A camera joint on a drone has leads through its hollow shaft, and nobody must be able to wring them by hand. Design the end stop that sits in the turning bell.

All sizes are about the joint's axis. Angles count anticlockwise, looking into the bell's open end. The bell, 36 outside, has a ledge 34.4 in diameter and 1.5 deep, with a notch 3.1 wide at 0°. A fixed dowel of 2 mm, at radius 14.5, reaches into that depth. Measured on the bell it stands at 135° with the camera level, at 15° when it looks fully down and at 180° fully up. The motor must not reach the stop in normal use.

During assembly a stator of 28 passes through the part. Strong magnets turn right beside it. Allow for 1 N m from a hand on the camera. 100 a year.

A ring 1.5 thick fills the ledge and is bonded there. The magnets rule out ordinary steel, so it is laser-cut from 304 stainless sheet.

A window in its inner edge lets the dowel travel. It runs from 8° to 187°, which stops the dowel 3° beyond each end of the working range. In the window the ring's inner diameter is 31.4, so the dowel clears it by 0.2. Elsewhere it is 28.3: the stator still passes, and the dowel meets 1.35 of steel at each end.

The ring also drops into the ledge upside down. Its window would then run from 173° to 352°, with steel at 135° where the dowel stands when the camera is level. So before it is bonded, look into the bell's open end and check that the window starts just anticlockwise of the tab.

The bond alone shouldn't take a hand's twist, so a tab 3 wide sits in the bell's notch. At 1 N m it carries about 57 N, or 13 MPa of shear over 3 by 1.5.

CAD program (FreeCAD, mm):

```python
"""Tilt stop."""

import math
import FreeCAD as App
import Part
from FreeCAD import Vector

JOINT_D = 36
RANGES = {"pan": (-160, 160), "roll": (-45, 45), "tilt": (-45, 120)}  # tilt: straight down with the craft 30 degrees nose-up
DOWEL_D = 2
DOWEL_R = 14.5
DOWEL_ANGLE = 135
STOP_D, STOP_T, STOP_BORE, STOP_WINDOW_D, STOP_TAB, OVERRUN = 34.3, 1.5, 28.3, 31.4, 3, 3  # the stops lie OVERRUN degrees beyond each range


def stop_ring(low, high):
    """Bonded on a ledge in a bell, with its tab in the bell's notch. The base's dowel runs in its window, so that no hand can wring the leads."""
    spare = OVERRUN + math.degrees(math.asin(DOWEL_D / 2 / DOWEL_R))
    start, span = DOWEL_ANGLE - high - spare, high - low + 2 * spare
    disc = Part.makeCylinder(STOP_D / 2, STOP_T)
    tab = Part.makeBox(JOINT_D / 2 - 0.1, STOP_TAB, STOP_T, Vector(0, -STOP_TAB / 2, 0))
    window = Part.makeCircle(STOP_WINDOW_D / 2, Vector(0, 0, 0), Vector(0, 0, 1), start, start + span)
    tooth = Part.makeCircle(STOP_BORE / 2, Vector(0, 0, 0), Vector(0, 0, 1), start + span, start + 360)
    outline = Part.Wire([
        window,
        Part.makeLine(window.valueAt(window.LastParameter), tooth.valueAt(tooth.FirstParameter)),
        tooth,
        Part.makeLine(tooth.valueAt(tooth.LastParameter), window.valueAt(window.FirstParameter)),
    ])
    opening = Part.Face(outline).extrude(Vector(0, 0, STOP_T))
    return disc.fuse(tab).cut(opening).removeSplitter()


def make_tilt_stop():
    return stop_ring(*RANGES["tilt"])


result = make_tilt_stop()
Part.show(result)
```
